- Job: right-hand wall of the equipment sled under an underwater vehicle. It also holds a laser's support arm.
- Datum: y aft from the bow, z up from the underside.
- Floor: polyethylene, 30 thick, underside at z 6. Tenons 5 proud and 40 long, 51 at the root, at y 320, 560, 800 and 1,040; M8 screws at z 21, y 200 to 1,160 in steps of 240.
- Two cross beams: aluminium, each with a zinc anode, 20 thick, underside at z 255, centred at y 230 and 1,130. Tenons 5 proud and 24 long, 35 at the root; M8 screws 40 either side of centre, at z 265.
- Arm: 40 × 40 profile on the outer face, four M8 at z 200, y 122, 152, 485 and 535.
- The vehicle's upper side plate starts at z 280, directly above.
- Load: 20 kg laser unit centred at y −310 and about 175 outboard of the plate's outer face; half of a 354 kg vehicle standing on the lower edge.
- Water must pass through, and hands must reach the equipment.
- Sea water; all screws are stainless. One a year.

The arm sets the material. In air the laser's 196 N acts 447 ahead of the front bolt pair's centre, and the pairs stand 373 apart. The rear pair therefore holds 196 × 447 / 373 = 235 N and the front pair 431 N, for as long as the vehicle stands on deck. The laser also hangs 175 outboard, which twists the arm with 196 × 175 = 34,300 N mm. If the front pair takes all of it, levering on the arm's lower edge 20 below, its bolts are pulled by 34,300 / 20 = 1,715 N. The front web, 59 wide without the two holes, then bends to 34,300 / (59 × 20² / 6) = 8.7 MPa. Both are light work for M8 bolts and aluminium. Polyethylene would creep under that and let the laser sag, so I use 20 mm 6061-T6 plate. Bare, it would pit round the stainless screws in sea water, so it is painted after milling. Bare metal is left where the cross beams bear, so that their zinc anodes protect the plate too.

One plate is milled to outline, with three windows for water and access. The arm's holes lie in the solid webs beside the first window, at least 18 mm from any edge.

Floor and beams locate in blind mortises 6 deep, with 0.4 play on thickness and a chamfered lead-in. The tenons set the height; along the plate the mortises are longer than the tenons, and the M8 screws set the place and pull the joint up. The screws pass plain holes and slots 9 mm wide, so no thread is cut in this plate: floor and beams hold their own, and the arm's bolts take lock nuts on the inner face. The polyethylene floor shrinks about 0.13 mm per metre and degree more than this plate. From a 20 °C shop to 3 °C water its end screws, 480 from the middle one, are drawn in by 0.13 × 0.48 × 17 = 1.1 mm, and round holes would give only 0.5. The floor's holes at y 200, 440, 920 and 1,160 are therefore slots 9 × 12 along the plate, which give 2 each way, with washers under the screw heads; the one at y 680 is round and sets the place. The window corners have radius 14, which a stout cutter can follow. Outline and windows are chamfered 0.4 on both faces for the hands that lift the sled.

The part in CadQuery (millimetres):

```python
"""Starboard sled side. x is the brief's y, aft from the bow; y is its z, up from the underside; z runs inward from the outer face."""

import cadquery as cq

LENGTH = 1220
SLED_H = 280
SIDE_T, PLATE_T = 20, 20
FLOOR_T = 30  # it spans the sled under lead and payload
CORE_RAKE = 85
SLED_RAKE = 130
WINDOW_R = 14
SLED_WINDOWS = [[(200, 40), (460, 40), (460, 222), (172, 222)], [(565, 40), (845, 40), (845, 222), (565, 222)], [(900, 40), (1160, 40), (1160, 222), (900, 222)]]
FLOOR_Z = 6
SLED_BEAM_Z = 255
TENON_L = 40
TENON_ROOT_R = 5.5
MORTISE = 6
MORTISE_R = 3.5
MORTISE_PLAY = 0.4
LEAD_IN = 0.8
SLED_FRONT, SLED_REAR, SLED_BEAM_W = 160, 1200, 140
SLED_BEAM_Y = [SLED_FRONT + SLED_BEAM_W / 2, SLED_REAR - SLED_BEAM_W / 2]
SLED_BEAM_SCREW = 40
SLED_BEAM_TENON_L = 24
FLOOR_SCREW_Y = [200 + 240 * k for k in range(5)]
FLOOR_TENON_Y = [y + 120 for y in FLOOR_SCREW_Y[:-1]]
FLOOR_SLOT_L = 12  # the floor shrinks and grows along the plate, and its outer screws slide in these slots with their washers; the middle one locates it
ARM_Z = 200
ARM_BOLT_Y = [122, 152, 485, 535]
EDGE_BREAK, CORNER_BREAK = 0.4, 1  # chamfer and corner radius on cut metal edges that a hand meets
CLEAR = {3: 3.4, 4: 4.5, 5: 5.5, 6: 6.6, 8: 9, 10: 11}
SIDES = (1, -1)  # aft and forward of a beam's centre


def drill(plate, points, d):
    return plate.faces(">Z").workplane(origin=(0, 0, 0)).pushPoints(points).hole(d)


def rounded(points, radius):
    return cq.Workplane("XY").polyline(points).close().extrude(SIDE_T).edges("|Z").fillet(radius)


def break_edges(plate):
    """Chamfers the outline and the openings on both faces."""
    return plate.faces("|Z").edges().chamfer(EDGE_BREAK)


def mortises(plate, places, z, length=TENON_L + 2 * TENON_ROOT_R, thick=PLATE_T):
    """Blind pockets with a lead-in, in a side plate's inner face, for a plate whose underside lies at z."""
    width, height = length + 2 * MORTISE_R, thick + MORTISE_PLAY
    middle = z + thick / 2
    pockets = (
        cq.Workplane("XY", origin=(0, 0, SIDE_T))
        .pushPoints([(y, middle) for y in places])
        .rect(width, height)
        .extrude(-MORTISE)
        .edges("|Z")
        .fillet(MORTISE_R)
    )
    rims = cq.selectors.BoxSelector(
        (min(places) - width / 2 - 1, middle - height / 2 - 1, SIDE_T - 1),
        (max(places) + width / 2 + 1, middle + height / 2 + 1, SIDE_T + 1),
        boundingbox=True,
    )
    return plate.cut(pockets).edges(rims).chamfer(LEAD_IN)


side = rounded([(SLED_RAKE, 0), (LENGTH, 0), (LENGTH, SLED_H), (CORE_RAKE, SLED_H)], CORNER_BREAK)
for window in SLED_WINDOWS:
    side = side.cut(rounded(window, WINDOW_R))
side = drill(side, [(y, ARM_Z) for y in ARM_BOLT_Y], CLEAR[8])  # for the arm's bolts
side = break_edges(side)
side = mortises(side, FLOOR_TENON_Y, FLOOR_Z, thick=FLOOR_T)
side = mortises(side, SLED_BEAM_Y, SLED_BEAM_Z, SLED_BEAM_TENON_L + 2 * TENON_ROOT_R)

floor = [(y, FLOOR_Z + FLOOR_T / 2) for y in FLOOR_SCREW_Y]
beams = [(y + s * SLED_BEAM_SCREW, SLED_BEAM_Z + PLATE_T / 2) for y in SLED_BEAM_Y for s in SIDES]
middle = floor.pop(len(floor) // 2)
side = drill(side, [middle] + beams, CLEAR[8])
side = (
    side.faces(">Z")
    .workplane(origin=(0, 0, 0))
    .pushPoints(floor)
    .slot2D(FLOOR_SLOT_L, CLEAR[8])
    .cutThruAll()
)

result = side
```
